- Two of these parts carry the 4 mm sheet top of a mobile welding table, 1200 x 800 mm, on its frame.
- Datum: middle of the table, x lengthwise, y across, z = 0 on top of the frame. This part lies along y = 125.
- Below it, the frame offers only its two end tubes, from x = 515 to 555 at each end. The sheet's underside is at z = 60.
- The sheet has rows of 28.1 mm clamp holes at y = 100 and y = 150. They must stay open from below.
- Countersunk holes for M5 x 12 screws lie over the part at x = 0, ±167, ±334 and ±501.
- Load: half of 300 kg, or 1,472 N, spread over the length. The surface may sag 1 mm in all, sheet and frame included.
- Weld spatter and grinding dust.
- 2,000 a year.

The part has to be stiff, yet fit between two rows of holes. The rows leave 50 - 28.1 = 21.9 mm free, so a 10 mm bar on the middle line clears the holes by 6 mm on each side.

The space under the sheet sets the depth at 60 mm, which gives 10 × 60³ / 12 = 180,000 mm⁴. Over the 1,030 mm between the end tubes, the bar sags 5 × 1,472 × 1,030³ / (384 × 210,000 × 180,000) = 0.55 mm. That leaves something for the sheet and the frame. Sag decides here, so a stronger steel would gain nothing and S235 will do.

Flat bar is a stock section and only needs sawing. At 1,100 mm long, it rests on 35 mm of each end tube, where it is welded. The seven M5 threads are tapped after welding, so that weld shrinkage can't shift them. They are 12 mm deep, and the screws reach 8 mm into them. Powder coat protects the bar.

The part in CadQuery (millimetres):

```python
"""Rib. The origin is the middle of the bar, which lies at y = 125, z = 30 from the table's datum."""

import cadquery as cq

TOP_T = 4
SKIRT = 64
RIB_T = 10
RIB_L = 1100
RIB_SCREWS = [167 * i for i in range(-3, 4)]
POST_H = SKIRT - TOP_T

COARSE = {4: 0.7, 5: 0.8, 6: 1, 8: 1.25, 12: 1.75}


def tapped(body, m, z, depth, points):
    """Blind threads down from z, drilled three pitches deeper."""
    return (
        body.copyWorkplane(cq.Workplane("XY", origin=(0, 0, z)))
        .pushPoints(points)
        .hole(m, depth)
        .pushPoints(points)
        .hole(round(m - COARSE[m], 1), depth + 3 * COARSE[m])
    )


rib = cq.Workplane("XY").box(RIB_L, RIB_T, POST_H)

result = tapped(rib, 5, POST_H / 2, 12, [(x, 0) for x in RIB_SCREWS])
```
